A telescopic prop is set to its exact height by a collar nut that lifts a cross pin. This part carries the nut on top of the lower tube.

Datum: the prop's axis and the lower tube's square top end (z = 0).
- Lower tube: 60.3 mm outside, 54.5 mm bore; permanent joint, full load.
- Upper tube: 48.3 mm, slides through.
- Nut: 45 mm high; right-hand trapezoidal thread, 8 mm pitch, 30° between flanks, 57.8 mm bore, 62.8 mm across grooves.
- Pin: 14.3 mm, level, lying on the nut. It must rise and fall at least 120 mm without turning.
- Pin's hook: 65.7 mm inside, passes over from the top.
- Two wire tips sliding on the lower tube's bore must stop against this part's lower end.
- Top no higher than z = 285 mm.
- Load 20 kN down through the nut; grit, rain; 50,000 a year.

The thread needs a thick wall, so I start from cold-drawn S355 tube, 63.5 mm outside with a 50.8 mm bore, which gives the upper tube 2.5 mm of play. Thread, spigot and weld bevel are turned in one chucking, so they share an axis.

The thread is 62 mm across and 2.5 mm deep, with 0.4 mm of play a side in the nut for paint and grit. That leaves 3.1 mm of wall under the root. Where the slots cut it, 425 mm² remain, or 47 MPa at 20 kN. The slot edges see more and need a load test.

Two opposed slots, 16 x 150 mm, let the pin travel 135.7 mm and stop it turning. They end 10 mm below the mouth, and the 85 mm below them takes the whole nut at its lowest setting.

At the foot, an 8 mm spigot, 54 mm across, centres the sleeve in the lower tube and backs the weld. Its 1.6 mm end face stops the wire tips.

CAD program (CadQuery, mm):

```python
"""Threaded sleeve."""

from math import radians, tan
import cadquery as cq

OUTER_D = 60.3
OUTER_WALL = 2.9
OUTER_BORE = OUTER_D - 2 * OUTER_WALL
SLEEVE_L = 245
SLEEVE_BORE = 50.8
SEAM_D = 63.5  # collar over the weld
SEAM_H = 6
WELD_BEVEL = 3  # groove under the collar; the bead that fills it is left undrawn
SPIGOT_D = OUTER_BORE - 0.5  # centres the sleeve in the outer tube and backs the weld
SPIGOT_L = 8
SLOT_W = 16
SLOT_L = 150
SLOT_LAND = 10
THREAD_D = 62
PITCH = 8
THREAD_TURNS = 29
THREAD_DEPTH = 2.5
THREAD_ANGLE = 30
GROOVE_FLOOR = 3.5
THREAD_CHAMFER = 3  # to below the root, so that no feather edge is left
MOUTH_CHAMFER = 1
SLOT_Z = SLEEVE_L - SLOT_LAND - SLOT_L / 2


def thread_groove(floor_r, way):
    """One turn of the groove, from +X at z = 0; it opens outward (way = 1) or inward (-1)."""
    depth = THREAD_DEPTH + 1
    floor = GROOVE_FLOOR / 2
    mouth = floor + depth * tan(radians(THREAD_ANGLE / 2))
    mouth_r = floor_r + way * depth
    return (
        cq.Workplane("XZ")
        .polyline([(floor_r, -floor), (mouth_r, -mouth), (mouth_r, mouth), (floor_r, floor)])
        .close()
        .sweep(cq.Wire.makeHelix(PITCH, PITCH, floor_r), isFrenet=True)
    )


groove = thread_groove(THREAD_D / 2 - THREAD_DEPTH, 1)
grooves = (
    cq.Workplane("XY")
    .pushPoints([(0, 0, SLEEVE_L - turn * PITCH) for turn in range(THREAD_TURNS + 1)])
    .eachpoint(lambda loc: groove.val().moved(loc))
)
slot = (
    cq.Workplane("XZ", origin=(0, 0, SLOT_Z))
    .slot2D(SLOT_L, SLOT_W, 90)
    .extrude(THREAD_D, both=True)
)

sleeve = (
    cq.Workplane("XY")
    .circle(SEAM_D / 2)
    .extrude(SEAM_H)
    .faces("<Z")
    .chamfer(WELD_BEVEL)
    .faces(">Z")
    .workplane()
    .circle(THREAD_D / 2)
    .extrude(SLEEVE_L - SEAM_H)
    .faces(">Z")
    .chamfer(THREAD_CHAMFER)
    .faces("<Z")
    .workplane()
    .circle(SPIGOT_D / 2)
    .extrude(SPIGOT_L)
    .faces(">Z")
    .workplane()
    .cskHole(SLEEVE_BORE, SLEEVE_BORE + 2 * MOUTH_CHAMFER, 90)
    .cut(grooves)
    .cut(slot)
)

result = sleeve
```
